This is the body of a dry hull for an underwater drone, closed by a plug-in cap at each end. Positions are from the rear end, heights from the axis.

- Length 234 mm. Ribs of the surrounding shell leave a 90.8 mm circle.
- Caps: 86.8 mm f7 spigots, 18 mm long, stepped up to 88.1 mm over the 5 mm next to the flange, with two O-rings of 2 mm cord between 6.7 and 13.2 mm from each end; in their grooves, not yet squeezed, the rings measure 87.6 mm. Four radial M2.5 screws sit 3 mm from each end, at 45, 135, 220 and 320°, counted from one side over the top.
- An equipment tray, 82 mm wide and 1.5 mm thick, slides in lengthwise; its top is 4.9 mm below the axis.
- Four brackets bolt on at the sides, 44.8 mm from the axis and level with it, with M2.5 screws at 42.25, 49.75, 142.25 and 149.75 mm. The rear pair brings in a tether pull of 245 N.
- 1.0 MPa outside, sea water.
- 8,000 a year.

The section is the same all along, so an extrusion in 6061 forms it, rails included, and only the ends and the bracket holes are machined. Anodising keeps the salt off.

The wall is 2.2 mm round an 85.6 mm bore. An endless tube of that wall buckles at 2 x 69,000/0.89 x (2.2/87.8)³ = 2.4 MPa, against 1.0. On each side a rail and a ledge leave a 2.3 mm slot for the tray. The rail also thickens the wall to 6.8 mm behind each side flat, so the bracket holes, 6.0 mm deep with the drill's point, stay blind and can't leak.

Both ends are bored to 86.8 mm for 19 mm, which cleans 0.6 mm a side off the extrusion. The O-rings must pass the screw holes on their way in. The first 5 mm are therefore opened to 88.2 mm, which clears the rings by 0.3 mm, and the holes are chamfered inside. A 20° lead-in then squeezes the rings gently.

The part in CadQuery (millimetres):

```python
"""Pressure tube. Its z runs forward from the rear end, and its y up.

TUBE_Y and LUG_Y count aft from the drone's nose; TRAY_Z is a height from the axis.
"""

import cadquery as cq

TUBE_D, TUBE_Y = 90, (34, 268)
TUBE_L = TUBE_Y[1] - TUBE_Y[0]
TUBE_BORE, SEAL_BORE, SEAL_L, TUBE_FLAT = 85.6, 86.8, 19, 44.8  # 0.6 of stock a side cleans up the extrusion
RELIEF_BORE, RELIEF_L, LEAD_IN = 88.2, 5, 1.9  # the O-rings pass the screw holes 0.3 clear
CAP_HOLE, CAP_HOLE_BREAK = 2.9, 0.2  # the screw holes are chamfered inside
RAIL_X, RAIL_H, LEDGE_X, SLOT_MOUTH_D = 38, 5, 39, 5  # the tray slides between rail and ledge
CAP_SCREW_Z = 3
CAP_SCREW_ANGLES = (45, 135, 220, 320)
LUG_Y = (122, 222)
LUG_PITCH = 7.5
TRAY_T = 1.5
TRAY_Z = -4.9


def both_sides(places):
    return [(side * x, *rest) for x, *rest in places for side in (1, -1)]


def turned(profile):
    """A body of revolution about z from (radius, z) corners."""
    return cq.Workplane("XZ").polyline(profile).close().revolve(360, (0, 0), (0, 1))


def tapped(d, pitch, depth):
    """A blind tapped hole down from z = 0: the thread, then 1.5 pitches of core hole and the drill's point."""
    core, thread = (d - pitch) / 2, depth - 1.5 * pitch
    return turned([(0, 1), (d / 2, 1), (d / 2, -thread), (core, -thread), (core, -depth), (0, -depth - 0.6 * core)])


LUG_HOLES = [TUBE_Y[1] - y + side * LUG_PITCH / 2 for y in LUG_Y for side in (1, -1)]
LUG_HOLE_DEPTH = 5.4
SEAL_MOUTH = [(RELIEF_BORE / 2 + 0.15, 0), (RELIEF_BORE / 2, 0.5), (RELIEF_BORE / 2, RELIEF_L), (SEAL_BORE / 2, RELIEF_L + LEAD_IN), (SEAL_BORE / 2, SEAL_L)]
SLOT_MOUTHS = both_sides([(LEDGE_X + 0.8, TRAY_Z - TRAY_T / 2, SEAL_L)])


def tube_extrusion():
    """An extrusion with a flat for the lugs, a rail for their screws and a ledge for the tray on each side."""
    bore = cq.Workplane("XY").circle(TUBE_BORE / 2).extrude(TUBE_L)
    for x, z0, z1 in ((RAIL_X, TRAY_Z + 0.4, RAIL_H / 2), (LEDGE_X, TRAY_Z - TRAY_T - 1.9, TRAY_Z - TRAY_T - 0.4)):
        for place in both_sides([(x + 5, (z0 + z1) / 2, 0)]):
            rail = cq.Workplane("XY").rect(10, z1 - z0).extrude(TUBE_L).edges("|Z").fillet(0.6)
            bore = bore.cut(rail.translate(place))
    flats = cq.Workplane("XY").rect(2 * TUBE_FLAT, 2 * TUBE_D).extrude(TUBE_L)
    return cq.Workplane("XY").circle(TUBE_D / 2).extrude(TUBE_L).intersect(flats).cut(bore)


def radial(angle, radius, z):
    """A place on a cylinder, with its z pointing outward."""
    return cq.Location((0, 0, 0), (0, 0, 1), angle) * cq.Location((radius, 0, z), (0, 1, 0), 90)


tube = tube_extrusion()

seat = turned([(0, 0), *SEAL_MOUTH, (0, SEAL_L)])
tube = tube.cut(seat).cut(seat.rotate((0, 0, 0), (1, 0, 0), 180).translate((0, 0, TUBE_L)))

r = CAP_HOLE / 2
cap_hole = turned([
    (0, -2), (r, -2), (r, -CAP_HOLE_BREAK), (r + 2 * CAP_HOLE_BREAK, -CAP_HOLE_BREAK),
    (r, CAP_HOLE_BREAK), (r, 2), (0, 2),
])
for a in CAP_SCREW_ANGLES:
    for z in (CAP_SCREW_Z, TUBE_L - CAP_SCREW_Z):
        tube = tube.cut(cq.Workplane(obj=cap_hole.val().moved(radial(a, RELIEF_BORE / 2, z))))

slot_mouth = turned([(0, 0), (SLOT_MOUTH_D / 2, 0), (0, SLOT_MOUTH_D / 2)])
for place in SLOT_MOUTHS:
    tube = tube.cut(slot_mouth.translate(place))

lug_hole = tapped(2.5, 0.45, LUG_HOLE_DEPTH)
for a in (0, 180):
    for z in LUG_HOLES:
        tube = tube.cut(cq.Workplane(obj=lug_hole.val().moved(radial(a, TUBE_FLAT, z))))

result = tube
```
